An underwater servo lies on its side in an open tray of ABS, and this part must hold it down. Datum: the joint plane, which contains the servo's output axis, and the plane of the servo's ears.

The case is 40.4 mm long, centred 10.1 mm to the left of the axis, and stands 10 mm above the joint. It runs from 26.7 mm behind the ears' plane to 10 mm in front, where a 13 mm round boss on the axis stands out 1.6 mm more. The ears are 54.5 mm long and 2.5 mm thick. A 4 mm lead leaves the right end of the case, 22.6 mm behind the ears' plane and 2.2 mm above the joint.

The tray has screw pilots for 3.9 mm screws 48 mm left and 28 mm right of the axis, 3.6 mm behind the ears' plane. An 11 mm journal turns on the axis from 12.4 mm in front, and a fixed flange begins at 14.9 mm.

The servo stalls at 1 N m and is watertight by itself. 40,000 a year, in pool water.

Since the servo seals itself, the cap is only a clamp and may flood. It is moulded in ABS like the tray, in one straight pull.

A box with 2 mm walls fits over the upper half of the case and its ears. Only its front wall is thinner, 1.5 mm above the flange: 0.8 mm would be thin for ABS and might not fill, and 2 mm would leave only 0.4 mm of flange in front of it for the rounded root. At 1.5 mm it leaves 0.9 mm.

The box has 0.35 mm of play at each end of the case and 0.2 mm under the roof. If the roof met the servo just as the flange lands on the tray, there would be no squeeze, and a case or moulding that is 0.1 mm off would leave the servo free to rock. So the roof has two pointed crush ribs inside, 0.4 mm high, 1 mm wide at the root and 3 mm long, one near each end of the case and in line with the screws, which flatten them by 0.2 mm. The gap leaves the flattened plastic room to spread. At stall, 1 N m lifts one end of the case with about 27 N at its rib, 37 mm from the other end. Even on a case that is 0.1 mm too small, the rib is flattened to a width of 0.25 mm and bears 0.25 x 3 mm x 40 MPa = 30 N before it yields further. Two screws hold that easily.

A 2.5 mm flange, 86 mm long, carries both screws and stops 0.3 mm short of the neighbouring flange. A 12 mm half-round opening clears the turning journal. A notch in the right-hand end lets the lead out without pinching it. The roots between box and flange are rounded 0.7 mm.

The model, in CadQuery:

```python
"""Servo cap.

x runs to the right from the output axis, y to the front, z up. The joint lies at z = 185, the ears' plane (their rear face) at y = 17.6.
"""

from math import radians, tan
import cadquery as cq

WALL = 2.5
DRAFT = 1
FIT_DRAFT = 0.6  # on the box, its room and the screw holes
SCREW_CLEAR = 4.5
RIB_ROUND = 0.7
JET_Z = 185
BARREL_Y = (36, 108)
SERVO_Y, SERVO_SCREWS = 17.6, [(-48, 14), (28, 14)]  # the underside of its ears


def pad(x0, y0, x1, y1, z, draft=DRAFT):
    """A rectangle extruded from the joint to height z, narrowing by the draft."""
    return (
        cq.Workplane("XY", origin=((x0 + x1) / 2, (y0 + y1) / 2, JET_Z))
        .rect(x1 - x0, y1 - y0)
        .extrude(z - JET_Z, taper=draft)
    )


JOURNAL_D = 11
SERVO_L, SERVO_W, SERVO_EARS, SERVO_AXIS, SERVO_DOWN, SERVO_UP = 40.4, 20, 54.5, 10.1, 26.7, 10  # standard servo case
SERVO_MID = SERVO_AXIS - SERVO_L / 2
ROOF_GAP, CRUSH_H, CRUSH_W, CRUSH_L = 0.2, 0.4, 1, 3  # the crush ribs are higher than the gap over the case, and are flattened by the difference


def servo_tray(wall, z):
    """Half of the box round the servo, from the joint to height z; with wall = 0, its room."""
    body = pad(SERVO_MID - SERVO_L / 2 - 0.35 - wall, SERVO_Y - SERVO_DOWN - 0.5 - wall,
               SERVO_MID + SERVO_L / 2 + 0.35 + wall, SERVO_Y + SERVO_UP + (2.2 if not wall else 3.7),  # the front wall is 1.5 thick
               z, FIT_DRAFT)
    ears = pad(SERVO_MID - SERVO_EARS / 2 - 0.4 - wall, SERVO_Y - 0.2 - wall,
               SERVO_MID + SERVO_EARS / 2 + 0.4 + wall, SERVO_Y + 2.7 + wall, z, FIT_DRAFT)
    return body, ears


def servo_flange():
    x0, y0 = SERVO_SCREWS[0][0] - 5, SERVO_SCREWS[0][1] - 6
    x1, y1 = SERVO_SCREWS[1][0] + 5, BARREL_Y[0] - WALL - 1.3
    profile = cq.Sketch().rect(x1 - x0, y1 - y0).vertices().fillet(2).reset()
    return (
        cq.Workplane("XY", origin=((x0 + x1) / 2, (y0 + y1) / 2, JET_Z))
        .placeSketch(profile)
        .extrude(WALL, taper=DRAFT)
    )


def servo_lead_notch():
    return pad(SERVO_AXIS - 1, SERVO_Y - SERVO_DOWN + 1, SERVO_AXIS + 4, SERVO_Y - SERVO_DOWN + 7, JET_Z + 4.5, 5)


def crush_rib(x, roof):
    """A pointed rib under the roof, in line with the screws."""
    return (
        cq.Workplane("XZ", origin=(x, SERVO_SCREWS[0][1] + CRUSH_L / 2, roof))
        .polyline([(-CRUSH_W, CRUSH_H), (0, -CRUSH_H), (CRUSH_W, CRUSH_H)])
        .close()
        .extrude(CRUSH_L)
    )


def make_servo_cap():
    high = JET_Z + SERVO_W / 2 + ROOF_GAP
    body, ears = servo_tray(2, high + 2)
    cap = body.union(ears).union(servo_flange())

    # the inside corners: round the box on the flange, between body and ears, and behind the flange
    box = cq.selectors.BoxSelector
    top = JET_Z + WALL
    cap = cap.edges(
        box((-40, 9, top - 0.1), (20, 31.6, top + 0.1))
        + box((-33, 15, top + 2), (13, 23, high))
        + box((-33, 7, JET_Z + 0.5), (13, 9, top - 0.5))
    ).fillet(RIB_ROUND)

    body_room, ears_room = servo_tray(0, high)
    cap = cap.cut(body_room.edges("not <Z").fillet(0.5)).cut(ears_room).cut(servo_lead_notch())

    journal = (
        cq.Workplane("XZ", origin=(0, SERVO_Y, JET_Z))
        .circle((JOURNAL_D + 1) / 2)
        .extrude(-(BARREL_Y[0] - SERVO_Y))
    )
    cap = cap.cut(journal)

    for x, y in SERVO_SCREWS:
        cap = cap.cut(cq.Workplane(obj=cq.Solid.makeCone(
            SCREW_CLEAR / 2 - WALL * tan(radians(FIT_DRAFT)), SCREW_CLEAR / 2, WALL, pnt=cq.Vector(x, y, JET_Z))))

    # crush ribs near the ends of the case
    for x in (SERVO_MID - 17, SERVO_MID + 17):
        cap = cap.union(crush_rib(x, high))
    return cap


result = make_servo_cap()
```
